This part is the heel spring of a prosthetic foot for walking and swimming. It lies under a forefoot spring whose lower face is lined with hard rubber.

From the pylon's centre line at floor level:
- The lining slopes up 11 degrees to the rear between 55 and 43 mm ahead, and is 16.8 mm above the floor at 49 mm. Your part pushes up against it there.
- At the toe the lining follows an arc through heights of 9.3, 6.6 and 5.1 mm at 172, 147 and 114 mm ahead. A band ties the two springs together 122 to 136 mm ahead. A plastic toe cap is then moulded round both, from the tip back to 119 mm ahead, and its mould closes on their sides in the 3 mm behind that.
- Above the heel, 47 mm behind, the other spring is 36 mm up.

The heel strikes the floor 47 mm behind with up to 2,900 N, sometimes on one side only. Keep within 65 mm behind and 70 mm wide. Salt water and sand get everywhere. Build rate: 1,200 a year.

With a band at the toe and a fulcrum at the arch, this is a lever that bends over its whole length. I make it of carbon/epoxy prepreg, mostly lengthwise fibres, cured to finished shape in a heated matched mould. The listed bakelite would snap and has to be changed.

Bending is greatest near the arch, so the plate is thickest there. At the arch's rear end, 43 mm ahead, it is about 6 mm thick and 59 mm wide, and with both halves of the tail loaded sees at most 2,900 × 90 / (59 × 6² / 6) = 740 MPa, against 1,200. It thins to 4.2 mm where the heel strikes. The arch is drawn 0.2 mm into the lining, so it is sprung against it and doesn't slap.

An 8 mm split lets each half of the tail yield to uneven ground. It ends 40 mm behind the centre line, just ahead of the strike, so that the full width carries a one-sided load. The tail turns up about 1 mm at its end.

Bare carbon would slip on wet tiles, and sand would wear it down to the lengthwise fibres. So the tail stands 2 mm off the floor where the heel strikes, and a 2 mm rubber tread is bonded under it from 20 mm behind the centre line to the end, with the same outline and split. The tread is a piece of its own, which I ask of the lining's designer.

The part in CadQuery (millimetres):

```python
"""Heel plate."""

import math
import cadquery as cq

HINGE_Z = 66.5
BALL_Y = -121  # the widest place
BALL_HALF = 32.4
TOE_LENGTH = 46  # from the ball to the plates' tip
TOE_RADIUS = 27
HEEL_HALF = 26.6
HEEL_STRIKE = 47  # where the tread under the tail touches the floor
SIDE_TAPER = math.degrees(math.atan2(BALL_HALF - HEEL_HALF, HEEL_STRIKE - BALL_Y))
DRAFT = 1
PLATE_EDGE = 0.8
SEAT_SLOPE = 11
SEAT_Z = 38.5  # on the pylon's centre line
KEEL_THICK = 11
KEEL_TOE = [(-172, 10.3), (-147, 7.6), (-114, 6.1)]  # the underside's arc in the toe cap
ARCH_FRONT, ARCH_REAR = -55, -43  # between these the heel plate's arch runs parallel to the seat
LINER_THICK = 1
ARCH_PRELOAD = 0.2  # the arch is sprung so far against the liner, and doesn't slap
HEEL_DIP = [(-92, 6.8), (-72, 11.5)]  # the top face between the toe and the arch
HEEL_TOP = [(-27, 19.7), (-14, 18.6), (-2, 16.3), (10, 13.6), (23, 10.4), (36, 7.3), (47, 6.2), (63, 7.6)]
HEEL_UNDER = [(-172, 6.4), (-147, 2.9), (-117, 1), (-104, 0.9), (-92, 1.8), (-76, 5.1), (-61, 9.1), (-43, 12.1), (-27, 13.2), (-11, 12), (3, 9.5), (21, 5.6), (36, 2.8)]
TREAD_THICK = 2  # rubber, bonded under the tail from y = 20 to its end
HEEL_LIFT = TREAD_THICK + 1.4  # height of the underside's arc at y = 63; the tail ends at 61, where it has risen 1.1
HEEL_REAR = 61
HEEL_CORNER = 15
SPLIT_WIDTH = 8
SPLIT_END = 44  # close to where the heel strikes, so that the whole width carries a load on one half of the tail
WRAP_SEAT = [(-138, 30.6, 1.8, 11.4, 0.5), (-136, 30.2, 2.2, 10.6, 3), (-122, 32, 1.5, 10.6, 3), (-120, 32.8, 0.8, 11.4, 0.5)]  # (y, half width, under, top, corner)
CAP_REAR = -119
SHUT_OFF = 3  # for this length behind the cap, plates and liner make one smooth side, on which its mould closes


def sin(degrees):
    return math.sin(math.radians(degrees))


def cos(degrees):
    return math.cos(math.radians(degrees))


def tan(degrees):
    return math.tan(math.radians(degrees))


def on_seat(y, depth=0):
    """(y, z) on the keel's seat, or that far below it."""
    return y, SEAT_Z + y * tan(SEAT_SLOPE) - depth / cos(SEAT_SLOPE)


ALONG_SEAT = (cos(SEAT_SLOPE), sin(SEAT_SLOPE))


def plate_outline(z, rear, corner, grow=0):
    """The plates from above: a toe of three arcs, straight tapering sides and two round corners."""
    half, length, tip = BALL_HALF + grow, TOE_LENGTH + grow, TOE_RADIUS + grow
    flank = (half**2 - tip**2 + (length - tip) ** 2) / (2 * (half - tip))
    turn = math.degrees(math.atan2(length - tip, flank - half))
    nose = (tip * cos(turn), BALL_Y - length + tip - tip * sin(turn))
    widest = (half - flank * (1 - cos(SIDE_TAPER)), BALL_Y + flank * sin(SIDE_TAPER))
    side_y = rear - corner * (1 - sin(SIDE_TAPER))
    side = (widest[0] - (side_y - widest[1]) * tan(SIDE_TAPER), side_y)
    end = (side[0] - corner * cos(SIDE_TAPER), rear)
    middle = (SIDE_TAPER + 90) / 2
    bend = (end[0] + corner * cos(middle), rear - corner * (1 - sin(middle)))
    return (
        cq.Workplane("XY", origin=(0, 0, z))
        .moveTo(-nose[0], nose[1])
        .threePointArc((0, BALL_Y - length), nose)
        .threePointArc((half, BALL_Y), widest)
        .lineTo(*side)
        .threePointArc(bend, end)
        .lineTo(-end[0], end[1])
        .threePointArc((-bend[0], bend[1]), (-side[0], side[1]))
        .lineTo(-widest[0], widest[1])
        .threePointArc((-half, BALL_Y), (-nose[0], nose[1]))
        .close()
        .val()
    )


def plate_prism(rear, corner, rear_lean):
    """The outline drawn up through the plate with the mould's draft; rear is (y, z) of the end's lower edge."""
    levels = (-1, HINGE_Z)
    return cq.Solid.makeLoft([plate_outline(z, rear[0] - (z - rear[1]) * tan(rear_lean), corner, -z * tan(DRAFT)) for z in levels], True)


def side_view():
    """The area between the top and the underside, which run from the toe to the rear."""
    toe = [(y, z - LINER_THICK) for y, z in KEEL_TOE]
    toe_end = cq.Edge.makeThreePointArc(*(cq.Vector(*p) for p in toe)).tangentAt(1)
    front, rear = ((y, on_seat(y, KEEL_THICK)[1] + ARCH_PRELOAD - LINER_THICK) for y in (ARCH_FRONT, ARCH_REAR))
    tail_y = HEEL_TOP[-1][0]
    tail_rise = 2 * math.degrees(math.atan2(HEEL_LIFT - TREAD_THICK, tail_y - HEEL_STRIKE))
    return (
        cq.Workplane("YZ")
        # top
        .moveTo(*toe[0])
        .threePointArc(toe[1], toe[2])
        .spline([*HEEL_DIP, front], tangents=[toe_end, ALONG_SEAT], includeCurrent=True)
        .lineTo(*rear)
        .spline(HEEL_TOP, tangents=[ALONG_SEAT, (cos(tail_rise), sin(tail_rise))], includeCurrent=True)
        .lineTo(tail_y, HEEL_LIFT)
        # underside
        .moveTo(*toe[0])
        .lineTo(*HEEL_UNDER[0])
        .spline([*HEEL_UNDER[1:], (HEEL_STRIKE, TREAD_THICK)], tangents=[(cos(10), -sin(10)), (1, 0)], includeCurrent=True)
        .tangentArcPoint((tail_y, HEEL_LIFT), relative=False)
        .wire()
    )


def upper_rim(part):
    """The edges between a plate's top and its sides."""
    tops = [f for f in part.faces().vals() if f.normalAt().z > 0.7]
    return [e for f in tops for e in f.Edges() if sum(any(e.isSame(o) for o in t.Edges()) for t in tops) == 1]


def wrap_body(rows):
    """A solid through sections round both plates, given like those of the wrap's seat."""
    sections = [
        cq.Sketch().rect(2 * half, top - under).vertices().fillet(corner).reset().moved(cq.Location(cq.Vector(0, (under + top) / 2, -y)))
        for y, half, under, top, corner in rows
    ]
    return cq.Workplane("XZ").placeSketch(*sections).loft(ruled=True)


def wrap_groove():
    """What the wrap's seat takes from the plates and the liner."""
    front, rear = WRAP_SEAT[0][0], WRAP_SEAT[-1][0]
    return (
        cq.Workplane("XY", origin=(0, (front + rear) / 2, 0))
        .box(4 * BALL_HALF, rear - front, SEAT_Z)
        .cut(wrap_body(WRAP_SEAT))
    )


def make_heel_plate():
    square_end = CAP_REAR + SHUT_OFF  # ahead of it the upper edge stays square, against the liner
    plate = (
        side_view()
        .extrude(BALL_HALF + 2, both=True)
        .intersect(plate_prism((HEEL_REAR, HEEL_LIFT), HEEL_CORNER, DRAFT))
    )
    ahead = cq.Workplane("XY", origin=(0, square_end - 50, 0)).box(100, 100, 100)
    toe = plate.intersect(ahead)
    heel = plate.cut(ahead)
    rim = [e for e in upper_rim(heel) if e.Center().y > square_end + 0.1]
    split = (
        cq.Workplane("XY", origin=(0, HEEL_REAR, -1))
        .slot2D(2 * (HEEL_REAR - SPLIT_END) + SPLIT_WIDTH, SPLIT_WIDTH, 90)
        .extrude(SEAT_Z, taper=-DRAFT)
    )
    return heel.newObject(rim).fillet(PLATE_EDGE).union(toe).cut(wrap_groove()).cut(split)


result = make_heel_plate()
```
